This wall closes the front of a warm, dark chamber in which microplates are measured. A carrier drives through it. Heights are from the stage deck it stands on, widths from the chamber's middle.

- **Side walls:** their front ends, 8 mm thick and centred at ±176, have M4 threads at heights 12 and 54.
- **Upper deck:** its underside is at height 66.
- **Carrier:** 114 wide, centred 29 to the right. It travels at heights 13 to 23; a screw head on it reaches 34, but within 5 mm of its right edge nothing passes above 31.
- **Flap switch:** 16 high, 10 deep and 6 thick, glued to the opening's right-hand edge, centred at height 41.
- **Foam gasket:** stuck on the front around the opening, pressed by the outer cover.

A finger caught between carrier and wall may push with up to 60 N. The chamber runs at 55 °C, and stray light spoils readings. Plan on 600 a year.

A flat plate with one opening and four holes is all this job needs. I laser-cut it from 6 mm aluminium 6061-T6 and anodise it black against stray light.

- **Outline:** 364 x 66 mm fills the height between the decks and covers the ends of both side walls.
- **Opening:** 120 x 43 mm, from height 8 to 51. The carrier has 3 mm on each side and 5 mm below. The height comes from the switch, which reaches from 33 to 49, above the passing load at that edge.
- **Strength:** 60 N at the opening's middle gives 60 x 205 x 147 / 352 = 5140 N mm between the screw lines. Even if the 8 mm strip under the opening took it all, the stress is 5140 / (8 x 6² / 6) = 107 MPa. The alloy yields at about 240.
- **Holes:** four of 4.5 mm for M4 screws into the side walls. They are narrower than the plate is thick, so they are drilled.
- **Front face:** flat throughout, so the gasket sticks and presses evenly.

The model, in FreeCAD:

```python
"""Front wall, lying on its back: X runs from the chamber's middle, Y up from the stage deck, Z out to the front.

DECK_Z, OPTICS_Z and SLOT_Z are heights above the table that the reader stands on.
"""

import FreeCAD as App
import Part
from FreeCAD import Vector

CLEAR = {4: 4.5}  # clearance holes
SLOT_X = 29
SLOT_Z = (166, 213)


def about(middle, size):
    return middle - size / 2, middle + size / 2


DECK_Z, DECK_T, OPTICS_Z = 152, 8, 226
DECK_TOP = DECK_Z + DECK_T
WALL_X = 176  # middles of the chamber's walls
FRONT_T = 6
CHAMBER_SLOT = (120, 43)
CHAMBER_SLOT_AT = (SLOT_X, sum(SLOT_Z) / 2 - DECK_TOP)


def slab(x, y, t, r):
    box = Part.makeBox(x[1] - x[0], y[1] - y[0], t, Vector(x[0], y[0], 0))
    corners = [e for e in box.Edges if e.BoundBox.ZLength > t / 2]
    return box.makeFillet(r, corners)


def slotted(x, z, t, r):
    """A plate across the chamber's front, with the carrier's slot."""
    slot = slab(about(CHAMBER_SLOT_AT[0], CHAMBER_SLOT[0]), about(CHAMBER_SLOT_AT[1], CHAMBER_SLOT[1]), t, 1.5)
    return slab(x, z, t, r).cut(slot)


part = slotted(about(0, 2 * WALL_X + 12), (0, OPTICS_Z - DECK_TOP), FRONT_T, 0.5)
for x, z in [(x, z) for x in (-WALL_X, WALL_X) for z in (12, 54)]:
    part = part.cut(Part.makeCylinder(CLEAR[4] / 2, FRONT_T, Vector(x, z, 0)))

result = part
Part.show(result)
```
